- Lines a slot in the front cover of a file and latches the cover onto a wire arch.
- Datum: slot centre on the cover's outer face; depth counts inward.
- Cover: 2.4 mm of film and soft board with an opening of 37.8 x 8.3 mm. In the inner film the opening runs 1.4 mm further at one end, and this must not show.
- Arch: 4 mm wire bent to a 20 mm centreline radius, in the plane of the slot's long axis. With the cover shut, the middle of its crown lies 0.7 mm deep. The crown stands 69 mm above the arch's axle, so the wire can spring sideways.
- The wire enters and leaves square to the cover. The latch should let go at about 17 N.
- 10,000 closings, indoors, touched by hands and paper.
- 1,000,000 a year, two per file, with their latches facing apart.

The latch must hold and let go, and the lining must clamp soft board without adhesive. One drawn cup of 0.4 mm DC01 steel, nickel plated, is to do both, with the arch as the spring. Its barrel, 37.6 x 8.1 mm outside, drops into the opening with 0.1 mm all round. A 2.2 mm bead rests on the outer face, and a 2.1 mm lip is rolled over inside. The lip reaches 20.5 mm from the centre and so covers the longer film opening, which ends at 20.3 mm.

The latch is a tongue left on one long side of the barrel and curled inward. It reaches 1.4 mm under the wire, just behind the crown, and its round back is to let the wire push past both ways. The tongue itself gives less than 0.1 mm before it bends for good, so the arch has to spring aside by the 1.4 mm. The leaving wire first meets the curl at 231°. A curl that ended at 225° would let it ride on the cut edge, so the curl runs to 240°.

The tongue is 12 mm wide at the barrel and tapers to 5 mm. The arch curves inward by 0.9 mm at 6 mm from its crown, so a full-width tip would foul it. The tongue sets the thickness of the strip. With friction of 0.2, an arch that lets go at 17 N presses it sideways with about 30 N as the crown passes. In the curl, where the tongue is 5.2 mm wide, strip of 0.3 mm would see 30 N x 1.36 mm / 0.078 mm³ = 520 MPa, and drawn DC01 yields at about 350 MPa. Strip of 0.4 mm brings this down to 30 N x 1.30 mm / 0.139 mm³ = 280 MPa. It leaves a slot of 36.8 x 7.3 mm, in which the wire still clears the far side by 0.25 mm when it springs aside.

The release force has to be tested.

The model, in CadQuery:

```python
"""Slot eyelet."""

from math import sqrt
import cadquery as cq

FILM = 0.2
BOARD = 2
COVER = BOARD + 2 * FILM  # skin, board and liner
STRIP = 0.4  # thinner strip would yield in the curl
ROLL = 2.1
SLOT_L = 36.8
SLOT_W = 7.3
SLOT_RIM = 2.2
NIB_W, NIB_TIP, NIB_SLIT, NIB_CURL = 12, 5, 0.5, 240  # a tapered tongue of the barrel, curled inward
NIB_CATCH = 1.4  # the nibs face apart, and each reaches so far under its arch
WIRE = 4
CROWN_IN = 1.7  # the middle of the wire stands so far into the front cover
PLAY = 0.2


def mirrored(half):
    """Corners on the +x side, followed by their images on the -x side."""
    return half + [(-x, y) for x, y in half[::-1]]


def eyelet_section(plane, r, rim):
    """Beaded rim, barrel and rolled lip."""
    return (
        plane.moveTo(r, 0)
        .threePointArc((r + rim / 2, -rim / 2), (r + rim, 0))
        .lineTo(r + rim - STRIP, 0)
        .threePointArc((r + rim / 2, STRIP - rim / 2), (r + STRIP, 0))
        .lineTo(r + STRIP, COVER)
        .threePointArc((r + ROLL / 2, COVER + ROLL / 2 - STRIP), (r + ROLL - STRIP, COVER))
        .lineTo(r + ROLL, COVER)
        .threePointArc((r + ROLL / 2, COVER + ROLL / 2), (r, COVER))
        .close()
    )


def round_about(r, rim, straight):
    """The section carried round an oblong with straight sides along x."""
    end = eyelet_section(cq.Workplane("YZ", origin=(straight / 2, 0, 0)), r, rim).revolve(
        180, (0, 0, 0), (0, -1, 0)
    )
    side = eyelet_section(cq.Workplane("YZ", origin=(-straight / 2, 0, 0)), r, rim).extrude(straight)
    half = end.union(side)
    return half.union(half.rotate((0, 0, 0), (0, 0, 1), 180))


NIB_R = (SLOT_W / 2 + STRIP - WIRE / 2 + NIB_CATCH) / 2
NIB_Y = SLOT_W / 2 + STRIP - NIB_R
NIB_Z = COVER - CROWN_IN + sqrt((WIRE / 2 + NIB_R) ** 2 - NIB_Y**2) + PLAY  # the curl lies just behind the crown

wall = SLOT_W / 2
taper = (
    cq.Workplane("XY", origin=(0, 0, NIB_Z - STRIP))
    .polyline(
        mirrored(
            [
                (NIB_TIP / 2, NIB_Y - 2 * NIB_R),
                (NIB_TIP / 2, NIB_Y - NIB_R / 2),
                (NIB_W / 2, wall),
                (NIB_W / 2, 2 * wall),
            ]
        )
    )
    .close()
    .extrude(2 * NIB_Z)
    .union(cq.Workplane("XY").rect(NIB_TIP, 2 * NIB_Y).extrude(NIB_Z))  # the curl's end stays as narrow as the tip
)
nib = (
    cq.Workplane("XY", origin=(0, NIB_Y, NIB_Z))
    .moveTo(0, wall + STRIP / 2 - NIB_Y)
    .rect(NIB_W, STRIP)
    .revolve(NIB_CURL, (0, 0, 0), (1, 0, 0))
    .intersect(taper)
)

gap = (
    cq.Workplane("XY", origin=(0, wall, COVER))
    .rect(NIB_W + 2 * NIB_SLIT, 2 * SLOT_RIM)
    .extrude(ROLL)
)
upright = (
    cq.Workplane("XY", origin=(0, wall + STRIP / 2, COVER))
    .rect(NIB_W, STRIP)
    .extrude(NIB_Z - COVER)
)
eyelet = round_about(wall, SLOT_RIM, SLOT_L - SLOT_W).cut(gap).union(upright).union(nib)

result = eyelet
```
